We need the equipment deck for a small survey catamaran, two a year. It rests on three cross tubes, 20 mm wide and 340 long, with centres 67.5, 274.5 and 412.5 mm aft of the deck's front edge. Brackets hold it at the sides between lips 388.6 mm apart. Each bracket has two M4 bolts, 11.5 mm either side of its tube's centre and 184 mm off the centreline.

On top, all with M4: the lidar plate at 10 and 102 mm from the front, 46 off centre; two boxes at 171 mm, at 69 and 138 to port and 92 and 161 to starboard; the battery box at 309 and 447 mm, 92 off centre. Crews also bolt 1 kg of instruments wherever there's space. All told it carries about 5.5 kg, in rain and sun.

Every listed bolt falls on a 23 mm grid that starts 10 mm from the front edge and includes the centreline. So I drill the whole grid, 21 columns by 17 rows at 4.5 mm, and the crew gets its free mounting places from the same pattern. The six columns beside the tubes are the exception: there the tube reaches 0.75 mm under each hole, so between the brackets they take no bolt.

The deck is 490 mm long and 388 wide, which leaves 0.3 mm at each bracket lip. I choose 5 mm plywood, cut and drilled on the router in one setup. The longest gap between tube centres is 207 mm. All 54 N in the middle of it makes 2,800 N mm. Across a row of holes 311 mm of width remains, or 1,300 mm³ of section, so the stress is about 2 MPa.

Water is the real enemy, since each hole exposes end grain. The board is flooded with thin epoxy that seals holes and edges, then painted. The corners have a 3 mm radius.

The part in build123d (millimetres):

```python
"""Deck. x runs aft, with the front edge at x = 392; y = 0 is the centreline and z = 0 the underside."""

from build123d import *

CUT = Mode.SUBTRACT
m4_clear = 4.5
grid = 23  # pitch of the holes, both ways
deck_x = (392, 882)
deck_w = 388
deck_t = 5
deck_r = 3
deck_columns = [402 + k * grid for k in range(21)]
deck_rows = [k * grid for k in range(-8, 9)]

with BuildPart() as deck:
    with BuildSketch():
        with Locations((sum(deck_x) / 2, 0)):
            RectangleRounded(deck_x[1] - deck_x[0], deck_w, deck_r)
        with Locations(*[(x, y) for x in deck_columns for y in deck_rows]):
            Circle(m4_clear / 2, mode=CUT)
    extrude(amount=deck_t)

result = deck.part
```
